Each of the 36 slots in a 380 V spindle motor's stator needs a liner that keeps the copper wires off the steel core, which makes 10,800 liners a year. The core is 125 mm long, and its slots are 11.5 mm deep, widening from 4.1 mm near the bore to 6.1 mm at the bottom, with a 2 mm wide mouth open to the rotor. Every slot must hold 80 enamelled wires of 0.63 mm, wound in place and then soaked in resin, and the end turns begin 3 mm beyond each face of the core.

Insulation takes room from copper, so the liner is thin: 0.25 mm. That leaves 51 of the slot's 59 mm² for the winding. The 80 wires have 80 × 0.31 = 25 mm² of copper, a fill of 49%. A liner twice as thick would leave 43 mm² and raise the fill to 57%, which is harder to wind in place.

It follows the slot's tapered outline and lies against the steel everywhere but at the mouth, so heat has no air pocket to cross once resin has filled the joints. The side towards the rotor is slit 2 mm wide along the mouth over its whole length, because a closed sleeve would leave the wires no way in. Once the slot is wound, a strip covers the slit from inside; without it, 0.63 mm wires could slip out through the 2 mm mouth. The strip is a separate piece, 3.6 mm wide, 0.25 mm thick and 131 mm long, pushed in from one end. It fits the 3.67 mm between the liner's walls there and overlaps the slit by 0.8 mm on each side. This strip takes another 0.9 mm² from the winding and brings the fill to 50%.

The liner is 131 mm long and stands 3 mm out of the core at each end. There the wires bend round the sharp edges of the end sheets, where bare enamel would soon be cut. The resin finally bonds liner, wires and core together.

The part in CadQuery (millimetres):

```python
"""Slot liner."""

from math import radians, tan
import cadquery as cq

CORE_L = 125
SLOTS = 36
SLOT_IN = 39
SLOT_OUT = 50.5
SLOT_MOUTH = 2  # the liner is slit so wide for the wires; a separate strip covers the slit after winding
TOOTH = 2.7
LINER_T = 0.25
CUFF = 3


def slot_corners(inset=0):
    """A stator slot between parallel teeth, made smaller all round by inset."""
    side = [(r, r * tan(radians(180 / SLOTS)) - TOOTH / 2 - inset) for r in (SLOT_IN + inset, SLOT_OUT - inset)]
    return [(r, -w) for r, w in side] + side[::-1]


result = (
    cq.Workplane("XY")
    .polyline(slot_corners()).close()
    .polyline(slot_corners(LINER_T)).close()
    .extrude(CORE_L + 2 * CUFF)
    .cut(cq.Workplane("XY").center(SLOT_IN, 0).rect(4 * LINER_T, SLOT_MOUTH).extrude(CORE_L + 2 * CUFF))
)
```
